- A blank at the end of a robot, which colleges drill and tap for their own grippers. They want M10 threads 20 mm deep that don't break through.
- Datum: rear face, on the tool axis.
- Adapter behind it: 72 mm across, with a 25 mm pilot 3 mm high. Four M6 screws from the front on a 40 mm circle, at 0° and every 90°. A 6 mm pin on the same circle at 45° stands 8.5 mm proud.
- At least 140 mm across the flats; the front must be free of screw heads.
- With the wrist fully bent it passes the forearm. Nothing may lie more than 105 mm from the tool axis.
- Its mass comes off a 20 kg payload: 2 kg at most.
- Quantity: 300 a year.

Colleges will cut this piece themselves, so it should be plain, easily machined stock. 6061 plate does that at 1.8 kg. Steel of the same size would weigh over 5 kg.

A thickness of 27 mm leaves 7 mm under a 20 mm thread, but the tap drill needs most of that. Colleges must drill 8.5 mm, 23 mm deep at full diameter, and finish with a bottoming tap: the drill's 118° point then ends at 25.6 mm, with 1.4 mm left. A tap with a three-thread lead needs 24.5 mm, and there the point breaks through. Near the axis even that breaks through, because the recess for the pilot leaves only 23 mm and the pin hole 18 mm. Colleges must keep their threads outside a 70 mm circle round the axis, which also clears the four screws. The circle, the drill depth and the tap have to be stated on the drawing that goes with the blank. I make it 162 mm square for working area. The full corners would reach 114.6 mm from the axis, beyond the limit of 105, so each is cut off by 26 mm, which brings the furthest point to 98 mm.

Milling adds only the mounting. A 25 mm recess, 4 mm deep, centres it on the pilot with 1 mm to spare, and a 6 mm hole 9 mm deep takes the pin and fixes the angle. The four screws sit in 11 mm counterbores 8 mm deep, so their 6 mm heads stay below the front face.

The part in CadQuery (millimetres):

```python
"""Tool bar. z is the tool axis, toward the front; the origin is the wrist centre, 133 mm behind the rear face."""

import math
import cadquery as cq

LEAD = 0.6  # lead-in chamfer of seats and spigots
CLEAR = {3: 3.4, 4: 4.5, 5: 5.5, 6: 6.6, 8: 9, 10: 11, 16: 18}
DOWEL = 6
FLANGE_RECESS = 25
FLANGE_PCD = 40
FLANGE_Z = 129  # end of the robot's flange, behind the adapter, from the wrist centre
ADAPTER_T = 9
ADAPTER_RECESS = 5
ADAPTER_PILOT = 3
BAR_W, BAR_T, BAR_CORNER = 162, 27, 26  # the tool bar is a square plate with its corners cut off


def polar(r, degrees):
    return r * math.cos(math.radians(degrees)), r * math.sin(math.radians(degrees))


ADAPTER_Z = FLANGE_Z - ADAPTER_RECESS
BAR_Z = ADAPTER_Z + ADAPTER_T
BAR_SEAT = BAR_T - 8
BAR_DOWEL_DEPTH = 9


def bar_slab():
    return (
        cq.Workplane("XY", origin=(0, 0, BAR_Z))
        .rect(BAR_W, BAR_W)
        .extrude(BAR_T)
        .edges("|Z")
        .chamfer(BAR_CORNER)
    )


# bored seat with its lead-in, in the rear face
bar = (
    bar_slab()
    .faces("<Z")
    .workplane(origin=(0, 0, BAR_Z))
    .hole(FLANGE_RECESS, ADAPTER_PILOT + 1)
    .faces("<Z")
    .edges("%CIRCLE")
    .chamfer(LEAD)
)

# screw holes, counterbored from the front
bar = (
    bar.faces(">Z")
    .workplane(origin=(0, 0, BAR_Z + BAR_T))
    .polarArray(FLANGE_PCD / 2, 0, 360, 4)
    .cboreHole(CLEAR[6], 11, BAR_T - BAR_SEAT)
)

# dowel hole in the rear face
dowel = (
    cq.Workplane("XY", origin=(0, 0, BAR_Z))
    .moveTo(*polar(FLANGE_PCD / 2, 45))
    .circle(DOWEL / 2)
    .extrude(BAR_DOWEL_DEPTH)
)

result = bar.cut(dowel)
```
